- Keeps rain out along the edge of a sloping metal deck on a robot's plastic body (IP33 wanted). 40 a year.
- Positions: u runs down the slope from its ridge, y across from the middle.
- Deck corners: (14, ±159), (60, ±157), (237, ±100). The deck is in two pieces that meet at u 138, and both lift off for service.
- Opening in the body beneath, by its corners: (33, ±132), (63, ±132), (217.7, ±82).
- Seven threaded inserts, 5 mm in diameter, stand 1 mm proud of the body at (22, 0), (22, ±151), (138, ±123) and (229, ±94). The deck is screwed down on to them, so the gap is 1 mm.
- It must stay with the body when the deck comes off.

The inserts set the gap at 1 mm, so the seal only has to be thicker than that and soft. Foam of 1.5 mm is squeezed by a third, and the screws still tighten on metal.

It is one closed frame, laser-cut from sheet. Strips would need joints, and one might fall at u 138, where the deck has its own seam. The frame runs unbroken below that seam's ends. It seals the edge only, not the seam across the opening.

The outline lies 1 mm inside the deck's edge. The inner edge follows the opening, which leaves a band about 18 mm wide at both ends and more along the sides, enough to bond it to the body. Holes of 6 mm clear the inserts by 0.5 mm all round. The narrowest foam outside a hole is about 3.7 mm, at the upper corners.

The model, in CadQuery:

```python
"""Front gasket."""

import math
import cadquery as cq

SLOPE_X = 69
SLOPE = 14.3
FRONT_DECK = [(14, 159), (60, 157), (237, 100)]  # down the slope from its ridge, half width
FRONT_DECK_SEAM = 138
FRONT_DECK_SCREWS = [(22, 0), *((u, side * y) for u, y in ((22, 151), (FRONT_DECK_SEAM, 123), (229, 94)) for side in (1, -1))]
GASKET_T = 1.5


def both_sides(half):
    return [*half, *((x, -y) for x, y in half[::-1] if y)]


SLOPE_OPENING = both_sides([(280, 82), (130, 132), (101, 132)])
deck = both_sides(FRONT_DECK[::-1])
opening = [((x - SLOPE_X) / math.cos(math.radians(SLOPE)), y) for x, y in SLOPE_OPENING]
screws = FRONT_DECK_SCREWS

foam = (
    cq.Workplane("XY")
    .polyline(deck)
    .close()
    .offset2D(-1, "intersection")
    .extrude(GASKET_T)
    .edges("|Z")
    .fillet(4)
)
foam = foam.cut(cq.Workplane("XY").polyline(opening).close().extrude(GASKET_T).edges("|Z").fillet(6))
foam = foam.cut(cq.Workplane("XY").pushPoints(screws).circle(6 / 2).extrude(GASKET_T))

result = foam
```
